Both the hydraulic cylinder and the timing link of a log grapple push on one jaw through this pin, each with up to 42.6 kN in the same direction, at the loader's 210 bar peak. Along it from the outer face of the first lever, three 7.94 mm levers begin at 0, 45.9 and 151.9 mm, with the link's eye centred at 26.9 mm and the cylinder's at 115.9 mm; both eyes are 36 mm wide, with 30 mm bronze bushes 15 mm long at each end, and a 6.35 mm locking plate is welded on outside the first lever. Both eyes need grease, and the cylinder's has a nipple of its own between its bushes. Mud and knocks are normal, and 300 are made a year.

The long span decides the steel. Between the second and third levers the pin spans 106 mm with the cylinder 40 mm from one end: 42.6 × 40 × 66 / 106 = 1061 N m, or 400 MPa on 30 mm. Plain structural steel would be past its yield. Heat-treated 42CrMo4 has nearly twice the strength needed.

It is turned, then ground to 29.94 mm for its bushes. At 169 mm long it passes through the locking plate and stands 3 mm out of the last lever.

One nipple can't serve two eyes so far apart, so each end has its own, sunk in a well 16 mm wide and 10 mm deep where knocks don't reach it. Short drillings bring the grease out between the link's two bushes and under the cylinder eye's outer bush. They stop before the most bent section, which stays solid. The cylinder eye's inner bush is beyond their reach, and gets its grease from the eye's own nipple. The pin is preheated for its weld to the plate, then zinc plated.

The part in CadQuery (millimetres):

```python
"""Rod eye pin, along z from the locking plate's outer face, 6.35 outside the first lever's outer face."""

from math import radians, tan
import cadquery as cq

PLATE = 6.35
THICK = 7.94
DRILL_POINT = 118
TAP_DRILL = {6: 5, 8: 6.8, 14: 12.5}
RUNNING_PLAY = 0.06
NIPPLE_D, NIPPLE_STUD = 6, 5  # DIN 71412 nipples
PIN_D = 30
LEVER_Y = 72
NIPPLE_WELL = (16, 10)
LINK_Y = -53

length = PLATE + 2 * (THICK + LEVER_Y) + 3
outlet = PLATE + THICK + LEVER_Y + LINK_Y

well_d, deep = NIPPLE_WELL
drill_r = TAP_DRILL[NIPPLE_D] / 2
tap_end = deep + NIPPLE_STUD + 2
drill_end = outlet + 3
tip = drill_r / tan(radians(DRILL_POINT / 2))

pin = (
    cq.Workplane("XY")
    .circle((PIN_D - RUNNING_PLAY) / 2)
    .extrude(length)
    .faces("<Z or >Z")
    .edges()
    .chamfer(1)
)

# Nipple well, thread and drilled grease way, ending in the drill's point
bore = (
    cq.Workplane("XZ")
    .polyline([
        (0, 0),
        (well_d / 2, 0),
        (well_d / 2, deep),
        (NIPPLE_D / 2, deep),
        (NIPPLE_D / 2, tap_end),
        (drill_r, tap_end),
        (drill_r, drill_end),
        (0, drill_end + tip),
    ])
    .close()
    .revolve(360, (0, 0, 0), (0, 1, 0))
)

# Outlets from the pin's +y side to its axis
outlets = (
    cq.Workplane("XZ", origin=(0, PIN_D / 2, 0))
    .pushPoints([(0, outlet), (0, length - outlet)])
    .circle(4 / 2)
    .extrude(PIN_D / 2)
)

result = (
    pin
    .cut(bore)
    .cut(bore.mirror("XY", (0, 0, length / 2)))
    .cut(outlets)
)
```
